A ball screw in a clean-room slide needs its free end supported and its nut stopped at the end of travel. Heights count from the base's seat, widths from the centre plane, lengths from the nut's face at its stop. The screw is 16 mm thick and 29 mm high; its 26 x 8 mm bearing is centred at 22 mm and must float 1 mm each way. Two rubber bumpers, 12 x 16 mm, at ±17 mm and the screw's height, have their tips at 0 and take about 3.5 kN together. The nut's underside is 9 mm high, with free floor below it from −10 mm. Its four screws, on the diagonals of a 38 mm circle, are tightened from behind. An 18 mm grease coupler passes 34 mm to one side, at the screw's height. Air is sucked out through a 9.7 mm port 30 mm to the other side, at the same height. Room ends at 30 mm and is 77 mm wide, or 90 mm from 15 mm above the seat, and 43 mm high, or 48 mm within 15 mm of the centre. Ridges 1.5 mm high lie 15 to 18 mm out. Yearly need: 400.

The crash load decides the shape. It pushes 29 mm above the seat, and a plain 14 mm post with two M5 in its middle would load each with 3,500 × 29 / 7 / 2 = 7.3 kN. So a toe, 14 mm long and 8 mm thick, reaches forward under the nut with two more M5. The worst screw then carries 2.2 kN.

The bearing sits in a 26 mm bore, 10 mm deep, which gives the float; an 18 mm hole lets the screw through. Two 6 mm holes pass a driver to the nut's lower screws, and the top narrows to a crown so that the upper ones are reached beside it. Above its foot the post is only 49 mm wide, which leaves the grease coupler its way.

It is milled from 6061 plate, with bearing bore and underside cut in one set-up to hold the axis height.

CAD program (build123d, mm):

```python
"""Far block.

The part's x runs from its toe's front, 1 mm before the nut's face at its stop. Heights (_H) count from the base's underside, 9 mm below its seat.
"""

import math
from build123d import *

PITCH = {3: 0.5, 4: 0.7, 5: 0.8, 6: 1}  # ISO metric coarse
DRILL_POINT = 140
LEAD_IN = 0.5
TIGHT_D = 3.98  # undersize reamer: a 4 m6 pin is pressed in
STROKE = 500
FAR_OVERRUN = 10
HOME_X = 133
SCREW_H = 38
SEAT_H = 9
RAIL_W = 12
RAIL_Y = 24
SHOULDER_Y = RAIL_Y - RAIL_W / 2
GAP = 0.3
FAR_X = 728
FAR_T = 28
FAR_TOE_L, FAR_TOE_H = 14, 17  # the far block's foot reaches forward under the nut
FAR_FOOT_H, POST_Y, POST_H, CROWN_H, CROWN_Y, FAR_BLOCK_R = 24, 24.5, 47, 54, 6.6, 6.5  # suction and grease gun pass beside its post
DRIVER_WAY_D = 6  # a straight driver reaches the nut's lower screws through the post, and the upper ones beside its crown
BLOCK_Y = 37
BLOCK_CORNER = 2
RELIEF_H = 11
BLOCK_SCREW_Y = 23
BLOCK_TAP = 12
BLOCK_DOWEL_Y = 32
DOWEL_DEPTH = 8
POST_X = (FAR_TOE_L + FAR_T) / 2
TOE_SCREWS = [(FAR_TOE_L / 2, s * BLOCK_SCREW_Y) for s in (-1, 1)]
FAR_BEARING = (10, 15.1, 15.7, 26)
BEARING_W = 8
FAR_FLOAT = 1  # room each way for the far bearing
FAR_DEPTH = BEARING_W + 2 * FAR_FLOAT
BUMPER_L = 16
BUMPER_SEAT_D = 12.2
DRIVE_BUMPERS, FAR_BUMPERS = ([(s * y, SCREW_H) for s in (-1, 1)] for y in (23.5, 17))
NUT_FLANGE_T = 10
NUT_PCD = 38
PASSAGE_D = 18
NUT_FACE = 76
FAR_STOP_X = HOME_X + STROKE + FAR_OVERRUN + NUT_FACE + NUT_FLANGE_T
FAR_BUMPER_DEPTH = BUMPER_L - (FAR_X + FAR_TOE_L - FAR_STOP_X)


def both_sides(half):
    """A closed outline from its half on the +u side."""
    return half + [(-c[0], *c[1:]) for c in reversed(half)]


def diagonal(circle, u=0, v=0):
    """Four holes on the diagonals of a bolt circle."""
    step = circle / 2 * math.cos(math.radians(45))
    return [(u + a * step, v + b * step) for a, b in ((1, 1), (-1, 1), (-1, -1), (1, -1))]


NUT_HOLES = diagonal(NUT_PCD)
FAR_OUTLINE = both_sides([
    (BLOCK_Y, SEAT_H), (BLOCK_Y, FAR_FOOT_H), (POST_Y, FAR_FOOT_H, FAR_BLOCK_R), (POST_Y, POST_H - BLOCK_CORNER), (POST_Y - BLOCK_CORNER, POST_H),
    (CROWN_Y + CROWN_H - POST_H, POST_H, FAR_BLOCK_R), (CROWN_Y, CROWN_H)])
DRIVER_WAYS = [(y, SCREW_H + h) for y, h in NUT_HOLES if h < 0]
RELIEF_Y = SHOULDER_Y + GAP


def outline(corners):
    """A face from a list of corners, rounded where a corner gives a radius."""
    with BuildSketch() as sketch:
        Polygon(*[c[:2] for c in corners], align=None)
        for u, v, radius in (c for c in corners if len(c) == 3):
            fillet(sketch.vertices().sort_by_distance((u, v, 0))[0], radius)
    return sketch.sketch


DOWN = (180, 0, 0)
TO_FAR = (0, 90, 0)
TO_DRIVE = (0, -90, 0)
HANG = (Align.CENTER, Align.CENTER, Align.MAX)
X = (1, 0, 0)


def on(facing, points):
    return Locations(*[Location(point, facing) for point in points])


def bore(d, depth, chamfer=0):
    Cylinder(d / 2, depth, align=HANG, mode=Mode.SUBTRACT)
    if chamfer:
        Cone(d / 2, d / 2 + chamfer, chamfer, align=HANG, mode=Mode.SUBTRACT)


def point_length(d):
    return d / 2 / math.tan(math.radians(DRILL_POINT / 2))


def blind(d, depth):
    bore(d, depth)
    with Locations((0, 0, -depth)):
        Cone(0, d / 2, point_length(d), align=HANG, mode=Mode.SUBTRACT)


def core_depth(size, depth):
    return depth + 2 * PITCH[size]


def tapped(size, depth):
    bore(size, depth)
    blind(size - PITCH[size], core_depth(size, depth))


def bearing_block(corners, thickness, holes_x):
    """The block's body: it straddles the base's ridges, dowelled and screwed from below."""
    extrude(Plane.YZ * outline(corners), thickness, dir=X)
    Box(thickness, 2 * RELIEF_Y, RELIEF_H, align=(Align.MIN, Align.CENTER, Align.MIN), mode=Mode.SUBTRACT)
    with on(DOWN, [(holes_x, s * BLOCK_SCREW_Y, SEAT_H) for s in (-1, 1)]):
        tapped(5, BLOCK_TAP)
    with on(DOWN, [(holes_x, s * BLOCK_DOWEL_Y, SEAT_H) for s in (-1, 1)]):
        blind(TIGHT_D, DOWEL_DEPTH)
        bore(TIGHT_D, DOWEL_DEPTH, GAP)


with BuildPart() as block:
    bearing_block(FAR_OUTLINE, FAR_T, POST_X)
    with Locations((0, 0, FAR_TOE_H)):
        Box(FAR_TOE_L, 2 * BLOCK_Y, CROWN_H, align=(Align.MIN, Align.CENTER, Align.MIN), mode=Mode.SUBTRACT)
    with on(DOWN, [(x, y, SEAT_H) for x, y in TOE_SCREWS]):
        bore(5, FAR_TOE_H - SEAT_H)
    with on(TO_FAR, [(FAR_T, 0, SCREW_H)]):
        bore(FAR_BEARING[3], FAR_DEPTH, LEAD_IN)  # H7: the 6000 bearing floats here as the screw warms
        bore(PASSAGE_D, FAR_T)
    with on(TO_FAR, [(FAR_T, y, h) for y, h in DRIVER_WAYS]):
        bore(DRIVER_WAY_D, FAR_T)
    with on(TO_DRIVE, [(FAR_TOE_L, y, h) for y, h in FAR_BUMPERS]):
        bore(BUMPER_SEAT_D, FAR_BUMPER_DEPTH, GAP)

result = block.part
```
